- Core that fixes a centrifuge's plastic rotor seat to the motor shaft. It must run true at 7000 rpm and come off again when the motor is changed.
- Depths count down from the shaft's end.
- Shaft: 2.3 mm, plain, 12 mm long. A motor boss 10 mm across fills its lowest 2 mm. Two 5 mm screw heads, 8 mm off the axis, reach up to depth 8.4 mm.
- Seat: acetal, moulded round the core from depth 0 to 4.5 mm in a boss 10.4 mm across. It closes over the shaft's end. Two opposite 2.8 mm key holes pass through its skirt at depth 6.7 mm.
- Loads: 13 N upward when a rotor is pulled off; running torque up to 3.4 W / 733 rad/s = 4.6 N·mm, and more at each start.
- Indoors, 5 to 40 °C; 30,000 a year.

Set screws need a thread that won't creep, which acetal can't give, so the core is brass. C360 also cuts freely on a bar lathe. Bore and spigot are turned in one chucking, because any offset between them would become rotor imbalance.

The bore is 2.31 mm, only 0.01 mm over the shaft. Two M2.5 screws face each other at the key holes' depth, so neither adds weight to one side. The 8 mm collar gives each (8 − 2.31) / 2 = 2.8 mm of thread.

Above it a 5 mm spigot, 4.5 mm long, sits in the acetal. A groove 1.5 mm wide and 0.4 mm deep stops it pulling out: 13 N on π/4 × (5² − 4.2²) = 5.8 mm² is 2.2 MPa. A knurl, not drawn, takes the torque.

At 9 mm overall, the insert ends 1 mm above the motor's boss, and the collar passes between the screw heads.

The model, in CadQuery:

```python
"""Rotor insert. Slips on the motor's shaft; a groove and a knurl key its spigot in the seat. The knurl is not drawn.
Heights count from the underside of the seated rotor's hub, 2 mm above the shaft's end, so depth 0 is z = -2."""

import cadquery as cq

MOTOR_Z = 70
SHAFT_D = 2.3
SHAFT_L = 12
SHAFT_PLAY = 0.01
HUB_Z = 84
INSERT_D, INSERT_L, INSERT_Z = 8, 9, MOTOR_Z + SHAFT_L - HUB_Z  # the shaft's end meets the seat and sets its height
SPIGOT_D = 5
SPIGOT_L = 4.5
INSERT_CHAMFER = 0.3
GROOVE_D = 4.2
GROOVE_W = 1.5
GROOVE_Z = -3.5
SET_D = 2.5
SET_Z = -8.7
FAR = 100  # past everything


def ring(outside, bore, length):
    return cq.Workplane("XY").circle(outside / 2).circle(bore / 2).extrude(length)


def cross_hole(d):
    return cq.Workplane("XZ", origin=(0, 0, SET_Z)).circle(d / 2).extrude(FAR, both=True)


result = (
    cq.Workplane("XY", origin=(0, 0, INSERT_Z))
    .circle(SPIGOT_D / 2)
    .extrude(-SPIGOT_L)
    .faces(">Z")
    .edges()
    .chamfer(INSERT_CHAMFER)
    .faces("<Z")
    .workplane()
    .circle(INSERT_D / 2)
    .extrude(INSERT_L - SPIGOT_L)
    .faces(">Z")
    .workplane()
    .hole(SHAFT_D + SHAFT_PLAY)
    .cut(ring(2 * INSERT_D, GROOVE_D, GROOVE_W).translate((0, 0, GROOVE_Z - GROOVE_W)))
    .cut(cross_hole(SET_D))
)
```
